- Datum: surface plate at z 0; x 0, y 0 at the beam's centre; the scale faces −y.
- Job: upright guide and main scale of a height gauge reading 0 to 300 mm.
- Foot: a mortise 22.08 × 6.08 mm, open from z 3 to 32, its reference wall at y 3. From behind come M4 screws at (x, z) (−4, 9) and (6, 19), and 4 mm dowels at (−4, 19) and (6, 9).
- Sliding head: lips reach in at y −2.44, outward from x ±8.75. Its top is at z 432.5 at full height.
- Vernier: zero line at z 44 when the gauge reads zero; 50 divisions over 49 mm; edge at x −4.8, y −3.06.
- Stop for the head: an M3 × 4 screw from behind, head 5.6 mm across, on a 1 mm washer.
- Load: 10 N at x −103. Constant sliding, oily hands.
- 3,000 a year.

Bending by the scriber acts in the x direction, so a flat bar on edge is the economical section. Sawn C45 bar of 25 × 8 mm is milled, leaving stock for grinding. The finished section of 22 × 6 mm, once rebated, has a second moment of about 5,040 mm⁴ that way. The beam is hardened against wear, ground all round to size and chromed.

Rebates 2.5 mm wide and 0.6 mm deep put the sliding faces at y −2.4, which is 0.04 mm from the lips and below the scale face. The head therefore never rubs the lines.

The scale starts at z 44 and has 351 lines: at a reading of 300 the vernier's last line stands at 349. Lines begin at x −7, under the vernier's edge, so no gap shows between the scales.

The stop hole at z 436.5 puts the screw head's lower side at 433.7, 1.2 mm above the head's top position. Its thread is 3.75 mm deep and does not break through the front. The beam ends at z 441.

The part in build123d (millimetres):

```python
"""Beam."""

from math import radians, tan
from build123d import *

M2, M2_5, M3, M4 = 2, 2.5, 3, 4
PITCH = {M2: 0.4, M2_5: 0.45, M3: 0.5, M4: 0.7}  # ISO 261 coarse
DRILL_POINT = 140
EDGE = 0.3
FOOT_X, FOOT_Z = (-4, 6), (9, 19)
BEAM_SCREWS, DOWELS = list(zip(FOOT_X, FOOT_Z)), list(zip(FOOT_X, FOOT_Z[::-1]))
DOWEL_D = 4
DOWEL_HOLE = DOWEL_D - 0.01
BEAM_W, BEAM_T, BEAM_TOP = 22, 6, 441
BEAM_FOOT = 4
FACE_W, REBATE = 17, 0.6
SCALE_Y = -BEAM_T / 2
SCALE_ZERO, SCALE_L, TICK_X, TICK_L = 44, 350, -7, (4.5, 6, 7.5)
TICK_W, TICK_ANGLE = 0.12, 60
TICK_DEPTH = TICK_W / 2 / tan(radians(TICK_ANGLE / 2))
STOP_Z, STOP_TAP = 436.5, 3.75
BEAM_SCREW = (M4, 20, 7, 4, 3)


def drilled_depth(depth, pitch):
    return depth + 2 * pitch


def blind_thread(d, depth, pitch):
    """A tapped hole down from z = 0, with its core hole and drill point."""
    core, floor = (d - pitch) / 2, -drilled_depth(depth, pitch)
    with BuildPart() as hole:
        with BuildSketch(Plane.XZ):
            Polygon((0, floor - core / tan(radians(DRILL_POINT / 2))), (core, floor), (core, -depth),
                    (d / 2, -depth), (d / 2, 0), (0, 0), align=None)
        revolve(axis=Axis.Z)
    return hole.part


def ticks(pitch, lengths):
    """Vee lines in the face y = 0, each from x = 0, stepping up z."""
    with BuildSketch(Plane.YZ) as vee:
        Polygon((TICK_DEPTH, 0), (-TICK_DEPTH, TICK_W), (-TICK_DEPTH, -TICK_W), align=None)
    return [Pos(0, 0, i * pitch) * Solid.extrude(vee.sketch.face(), (length, 0, 0)) for i, length in enumerate(lengths)]


def back_face(y, places):
    return [Plane((x, y, z), z_dir=(0, 1, 0)) for x, z in places]


with BuildPart() as beam:
    with BuildSketch(Plane.XY.offset(BEAM_FOOT)):
        Rectangle(BEAM_W, BEAM_T)
        with Locations(*[(side * BEAM_W / 2, SCALE_Y) for side in (-1, 1)]):
            Rectangle(BEAM_W - FACE_W, 2 * REBATE, mode=Mode.SUBTRACT)
        chamfer(vertices().filter_by(lambda v: abs(v.X) > FACE_W / 2 + 1), EDGE)
    extrude(amount=BEAM_TOP - BEAM_FOOT)
    with Locations(*back_face(BEAM_T / 2, BEAM_SCREWS)):
        Hole(BEAM_SCREW[0] / 2)
    with Locations(*back_face(BEAM_T / 2, DOWELS)):
        Hole(DOWEL_HOLE / 2)
    with Locations(*back_face(BEAM_T / 2, [(0, STOP_Z)])):
        add(blind_thread(M3, STOP_TAP, PITCH[M3]), mode=Mode.SUBTRACT)
    with Locations((TICK_X, SCALE_Y, SCALE_ZERO)):
        add(ticks(1, [TICK_L[(i % 5 == 0) + (i % 10 == 0)] for i in range(SCALE_L + 1)]), mode=Mode.SUBTRACT)

result = beam.part
```
